- The thumb rests on this cap for hours: it closes the top of a pipette's push button and hides the plunger rod's end.
- Datum: the ring-shaped seat inside the button, z = 0.
- Button, in PVDF: an opening 17.8 mm across whose rim ends at z = 2. Inside it is a groove 18.5 mm across from z = 0 to 1, which closes to 17.8 mm again at z = 1.35.
- The rod's end and the hub round it form a flat, 4.9 mm across, at z = 2.3.
- The thumb presses with up to 35 N, and not always in the middle.
- Wiped with 70% ethanol and autoclaved at 121 °C.
- 5,000 a year, put on by hand without tools.

The thumb's 35 N should go into the rod and not into the snap joint. The cap's flat underside therefore rests on the hub and the rod's end: 35 / 19 = 1.8 MPa. Pressed off centre, it also bears on the seat through its skirt.

The top is a shallow dome, 2.1 mm thick in the middle. It starts 1 mm above the button's rim and rises 1.4 mm more, so the thumb lies on the cap and not on an edge.

A bead 0.35 mm high snaps into the button's groove. If only the cap gave way, its skirt would be squeezed by 0.35 / 8.9 = 3.9%. PP stands that briefly, and it also withstands ethanol and 121 °C. The skirt is 1.1 mm thick at its lower edge but 1.6 mm at its root, only 1.9 mm higher, so it flexes just a little and the button's rim has to give way with it. The skirt's lower edge is tapered to lead the bead in.

Pushed straight in, the cap is too stiff to put on by hand. Skirt and rim share the 0.35 mm about equally, so the skirt is squeezed by 2%. As a plain ring of 3 mm², with PP at about 900 MPa for such a strain, it carries 0.02 × 900 × 3 = 54 N round its hoop and presses outward with 2π × 54 = 340 N in all. On the 29° taper, with friction of 0.2, that takes a push of about 290 N, and more because the top stiffens the skirt. The bead and the button's groove must both come down to 0.15 mm: the same sum, with PP at 1,200 MPa for the smaller strain, then gives about 100 N, which the heel of the hand can manage. This is to be tried on the first mouldings.

It is injection moulded, parted at the bead, so the undercut needs no slides.

CAD program (CadQuery, mm):

```python
"""Button cap."""

import cadquery as cq

ROD_GRIP = 8
BUTTON_H = 7.7
CAP_D = 17.8
CAP_SEAT = 5.7
CAP_BEAD = 0.35

r, rim, under = CAP_D / 2, BUTTON_H - CAP_SEAT + 1, ROD_GRIP - CAP_SEAT
cap = (
    cq.Workplane("XZ")
    .moveTo(0, under)
    .lineTo(0, rim + 1.4)
    .lineTo(2, rim + 1.4)
    .tangentArcPoint((r, rim), relative=False)
    .lineTo(r, 1 + CAP_BEAD)
    .lineTo(r + CAP_BEAD, 1)
    .lineTo(r + CAP_BEAD, 0.8)
    .lineTo(r - 0.1, 0)
    .lineTo(r - 1.2, 0)
    .lineTo(r - 1.6, under - 0.4)
    .lineTo(3.5, under)
    .close()
    .revolve(360, (0, 0, 0), (0, 1, 0))
)

result = cap
```
